- Upper of two plates, 26 mm apart, that hold a folding drone's arms. Millimetres; x from the centre line, y aft.
- Outline follows the canopy rim: (0, 97), (±62, 110), (±95, 60), (±110, −19), (±96, −70), (±76, −87), (±33, −68).
- Three canopy vents a side, 4.5 wide, start at (±83, 11.5), step (±2.7, −14) and run outward, 55° aft of abeam.
- M3 pivot screws from below: (±60, −33.2), (±32.2, 68.8).
- M3 arm-stop screws from above: (±85.5, −72.2), (±63.6, 86.4). Each stop pushes up with 143 N.
- M3 screws from above: canopy (±100, −26), (±80, 71); hatch (±35, 12).
- An 82 × 100 hatch at (0, 12) gives access to a 56 × 56 controller.
- Grommet for a 10 hole: (48, 57). Cable ties: (0, 84), (−75, −18), (92, −46).
- 500 a year.

All of this lies in one plane, so I rout the plate from 2 mm phenolic laminate. It insulates the boards around it and needs no tooling. The canopy and hatch screws end between the two plates, where a loose nut is awkward to hold, so they get 4.2 mm holes for knurled press nuts. The pivot screws, which come from below, get the same. The arm-stop screws only pass through, in 3.4 mm holes, and their heads hold the plate down against the 143 N beside them.

The opening is 58 × 84 mm. The 56 mm controller passes through it, and the hatch still overlaps by 12 mm at the sides and 8 mm at the ends. The vents are cut out to the edge, in line with the canopy's. Each cable tie gets a pair of 5 × 2.4 mm slots, one either side of its lead. Outer corners are rounded to 2 mm.

The model, in CadQuery:

```python
"""Top plate."""

import math

import cadquery as cq

FLIP = cq.Location((0, 0, 0), (180, 0, 0))
SIDES = (-1, 1)
M3_CLEAR = 3.4
NUT_SEAT = 4.2
PLATE_T = 2
ARM_Z = 134
RIM = [(0, -68), (33, -68), (76, -87), (96, -70), (110, -19), (95, 60), (62, 110), (0, 97)]  # half the outline
BAY_W, BAY_L, BAY_Y = 58, 84, 12  # opening under the hatch
HATCH_SCREW_X = 35
DECK_EYE = (48, 57)
EYE_HOLE = 10
VENT_TIP = (83, 11.5)
VENT_STEP = (2.7, -14)
VENT_ANGLE = 55
VENT_W = 4.5
CANOPY_SCREWS = [(100, -26), (80, 71)]
FRONT_ROOT, FRONT_SWEEP, REAR_ROOT, REAR_SWEEP = (55.5, -47.5), -17.5, (25, 82), 28.5
PIVOT_OFFSET = 15
LATCH_AT = 36
LATCH_POST = 14.5
TIE_SLOT_L = 5
TIE_SLOT_W = 2.4
SUPPLY_D = 5.3
SUPPLY_TIE_Y = 84
GPS_LEAD_D = 3.6
GPS_ANCHOR = (-75, -18)
CORD_ANCHOR = (92, -46)


def both_sides(half):
    """A closed outline from its half at x >= 0."""
    return [*half, *[(-x, y) for x, y in half[::-1] if x]]


def paired(spots):
    return [(s * x, y) for s in SIDES for x, y in spots]


def plan(place):
    return place.toTuple()[0][:2]


def turned_over(flip):
    return FLIP if flip else cq.Location()


ARM_SIDES = SIDES * 2  # front right, front left, rear right, rear left
ARMS = [cq.Location((s * x, y, ARM_Z), (0, 0, 90 - s * (90 - sweep)))
        for (x, y), sweep in ((FRONT_ROOT, FRONT_SWEEP), (REAR_ROOT, REAR_SWEEP)) for s in SIDES]
ROOTS = [arm * turned_over(flip) for arm, flip in zip(ARMS, (True, False, False, True))]
LATCHES = [arm * cq.Location((LATCH_AT, 0, 0), (0, 0, 90 - 90 * s)) for arm, s in zip(ARMS, ARM_SIDES)]
PIVOTS = [plan(root * cq.Location((0, PIVOT_OFFSET, 0))) for root in ROOTS]
POSTS = [plan(latch * cq.Location((0, -LATCH_POST, 0))) for latch in LATCHES]


def vent_slots(length=70):
    """The three vents of each flank."""
    angle = math.radians(VENT_ANGLE)
    centres = [(VENT_TIP[0] + k * VENT_STEP[0] + length / 2 * math.cos(angle),
                VENT_TIP[1] + k * VENT_STEP[1] + length / 2 * math.sin(angle)) for k in range(3)]
    slots = cq.Workplane("XY").pushPoints(centres).slot2D(length + VENT_W, VENT_W, VENT_ANGLE).extrude(PLATE_T)
    return slots.union(slots.mirror("YZ"))


def tie_slots(spots, held, turn=0):
    """A pair of slots for each cable tie, either side of what it holds"""
    reach = (held + TIE_SLOT_W) / 2
    angle = math.radians(turn)
    centres = [(x + s * reach * math.cos(angle), y + s * reach * math.sin(angle)) for x, y in spots for s in SIDES]
    return cq.Workplane("XY").pushPoints(centres).slot2D(TIE_SLOT_L, TIE_SLOT_W, 90 + turn).extrude(PLATE_T)


HATCH_SCREWS = paired([(HATCH_SCREW_X, BAY_Y)])

bay = cq.Workplane("XY", origin=(0, BAY_Y, 0)).rect(BAY_W, BAY_L).extrude(PLATE_T).edges("|Z").fillet(3)

plate = (
    cq.Workplane("XY")
    .polyline(both_sides(RIM[1:])).close()
    .extrude(PLATE_T)
    .edges("|Z").fillet(2)
    .cut(vent_slots())
    .cut(bay)
    .pushPoints(POSTS).circle(M3_CLEAR / 2).cutThruAll()
    .pushPoints([*PIVOTS, *paired(CANOPY_SCREWS), *HATCH_SCREWS]).circle(NUT_SEAT / 2).cutThruAll()
    .pushPoints([DECK_EYE]).circle(EYE_HOLE / 2).cutThruAll()
    .cut(tie_slots([(0, SUPPLY_TIE_Y)], SUPPLY_D))
    .cut(tie_slots([GPS_ANCHOR], GPS_LEAD_D))
    .cut(tie_slots([CORD_ANCHOR], GPS_LEAD_D, 90))
)

result = plate
```
